The table of a hand-fed tool grinder reverses where one of two dogs, clamped to its front, meets a fixed stop. Design the adjustable contact that each dog carries, so that a hand can set the reversal point finely.

- The dog is 55 mm thick along the contact's axis and has an M8 thread over its middle 20 mm. A nylon-tipped screw in the dog keeps the setting.
- With the dogs pushed together, each inner face stands 16.5 mm from the stop. The contacts must bridge that gap to lock the table, with 10 mm in hand.
- The table's front lies 15 mm behind the axis. The outer end passes over a housing whose top is 13 mm below the axis.
- Worst steady push, from 40 N on a 50 mm crank through 4.5:1 gears and a drum of 40 mm pitch radius: 40 × 50/40 × 4.5 = 225 N.

Abrasive dust is everywhere. We need 400 a year.

The contact is a long M8 screw with a knurled head, so one turn shifts the reversal point by 1.25 mm and no tool is needed.

The shank is 82 mm long: 55 mm to pass through the dog and 27 mm of reach. That bridges the 16.5 mm gap and leaves 10.5 mm for adjustment. The thread covers 79 mm from the tip, so the dog's 20 mm of thread is fully engaged over that whole range.

The head is 22 mm across, about as large as the place allows. It clears the housing below by 2 mm and the table behind by 4 mm. A 14 mm collar joins it to the shank.

The tip is flat, with a 1 mm chamfer that also starts the thread. At the thread's core, 225 N over 32.8 mm² is 7 MPa, so the steady push doesn't set the diameter; knocks from the moving table are to be tested.

It is turned from C45 bar, threaded, knurled and blackened.

CAD program (CadQuery, mm):

```python
"""Dog screw. From its tip on z = 0 to its knurled head."""

import cadquery as cq

screw = (
    cq.Workplane("XZ")
    .moveTo(0, 0)
    .lineTo(4 - 1, 0)
    .lineTo(4, 1)
    .lineTo(4, 82)
    .lineTo(7 - 0.5, 82)
    .lineTo(7, 82 + 0.5)
    .lineTo(7, 90)
    .lineTo(11, 92)
    .lineTo(11, 106 - 2)
    .tangentArcPoint((11 - 2, 106), relative=False)
    .lineTo(0, 106)
    .close()
    .revolve(360, (0, 0, 0), (0, 1, 0))
)

result = screw
```
